We need a light outer wall for a three-deck classroom robot, to keep fingers and dirt out. Heights are from the floor, x is left and y rearward from the axle's middle, in mm.

The decks span x ±64.3 and y −66.3 to 54.75, corners R23.3. The lowest underside is at 19.5 and the highest top at 77.5. The wall goes on from above when the wheel shafts already stick out at y 0, height 32.5; later a 7 mm hub neck turns there. The tyres' inner faces are at x ±66.

It is held at two bosses for 2.9 mm screws, tops at (±55.5, 0), height 51. Two bumper plates enter from the sides afterwards, filling heights 60.5 to 65.1. Their rear edge passes at y −29.5, and in use they cross the front wall outward from x ±24.

Yearly need: 3,000. It carries no load but handling.

Only 1.7 mm separates the decks from the tyres, so the wall must be thin, and it must bend in handling without cracking. Polypropylene film, 0.5 mm thick, does both and leaves 1 mm to the tyres. It is cut flat on a steel-rule die, which is cheap to make for 3,000 a year. Then it is formed hot round the corners and welded at a 16 mm lap in the rear.

Each side has a notch 20 mm wide, open at the bottom, so the wall can come down past the shafts. At the notch's top a 12 mm tab folds inward onto the boss.

The bumper slots run from x ±21 round the corners to y −27.5, 2 mm behind the plates' rear edge as they go in. They span heights 59.5 to 65.3, which clears the plates above and below. Two 4 mm holes are also cut in each side.

The part in FreeCAD (millimetres):

```python
"""Skin."""

import FreeCAD as App
import Part
from FreeCAD import Vector

SIDES = (-1, 1)  # right, left
M3_CLEAR = 3.4
BODY_W, BODY_FRONT, BODY_REAR, BODY_R = 130, -67, 56, 24
FILM, FOLD_R = 0.5, 1
SKIN_LOW, SKIN_TOP = 18.5, 77.5
SKIN_LAP, LAP_GAP = 16, 0.05  # welded lap at the rear
SLOT_LOW, SLOT_TOP, SLOT_X, SLOT_Y = 59.5, 65.3, 21, -27.5
SKIN_HOLE_D, SKIN_HOLE_Y, SKIN_HOLE_Z = 4, -35.5, (29, 43)
NOTCH_W, NOTCH_TOP, TAB_W, TAB_Z, TAB_SCREW_X, TAB_END_X = 20, 54, 12, 51, 55.5, 50.5  # behind the wheels


def strip(points, radius, thickness):
    """The section of a film or wall whose middle runs through the points.

    The corners are square and all turn the same way.
    """
    points = [Vector(px, py, 0) for px, py in points]
    chains, starts, ends = [], [], []
    for r in (radius + thickness / 2, radius - thickness / 2):
        chain, last = [], None
        for before, corner, after in zip(points, points[1:], points[2:]):
            u = (corner - before).normalize()
            v = (after - corner).normalize()
            centre = corner + (v - u) * radius
            if last is None:
                last = points[0] - v * (r - radius)
                starts.append(last)
            a, b = centre - v * r, centre + u * r
            middle = centre + (u - v).normalize() * r
            chain.append(Part.LineSegment(last, a).toShape())
            chain.append(Part.Arc(a, middle, b).toShape())
            last = b
        ends.append(points[-1] + u * (r - radius))
        chain.append(Part.LineSegment(last, ends[-1]).toShape())
        chains.append(chain)
    outer, inner = chains
    end = Part.LineSegment(ends[0], ends[1]).toShape()
    start = Part.LineSegment(starts[1], starts[0]).toShape()
    return Part.Face(Part.Wire(outer + [end] + inner[::-1] + [start]))


x, front, rear = (BODY_W - FILM) / 2, BODY_FRONT + FILM / 2, BODY_REAR - FILM / 2
under = rear - FILM - LAP_GAP
band = strip([(SKIN_LAP / 2, under), (-x, under), (-x, front), (x, front), (x, rear), (-SKIN_LAP / 2, rear)], BODY_R - FILM / 2, FILM)
skin = band.translated(Vector(0, 0, SKIN_LOW)).extrude(Vector(0, 0, SKIN_TOP - SKIN_LOW))

for side in SIDES:
    slot_x = side * (SLOT_X + BODY_W / 4) - BODY_W / 4
    skin = skin.cut(Part.makeBox(BODY_W / 2, BODY_W, SLOT_TOP - SLOT_LOW, Vector(slot_x, SLOT_Y - BODY_W, SLOT_LOW)))

skin = skin.cut(Part.makeBox(2 * BODY_W, NOTCH_W, NOTCH_TOP, Vector(-BODY_W, -NOTCH_W / 2, 0)))
for z in SKIN_HOLE_Z:
    skin = skin.cut(Part.makeCylinder(SKIN_HOLE_D / 2, 2 * BODY_W, Vector(-BODY_W, SKIN_HOLE_Y, z), Vector(1, 0, 0)))

for side in SIDES:
    tab = strip([(side * x, NOTCH_TOP), (side * x, TAB_Z + FILM / 2), (side * TAB_END_X, TAB_Z + FILM / 2)], FOLD_R + FILM / 2, FILM)
    tab.rotate(Vector(0, 0, 0), Vector(1, 0, 0), 90)
    tab.translate(Vector(0, -TAB_W / 2, 0))
    skin = skin.fuse(tab.extrude(Vector(0, TAB_W, 0)))
skin = skin.removeSplitter()

for side in SIDES:
    skin = skin.cut(Part.makeCylinder(M3_CLEAR / 2, 2 * FILM, Vector(side * TAB_SCREW_X, 0, TAB_Z - FILM / 2)))

result = skin
Part.show(result)
```
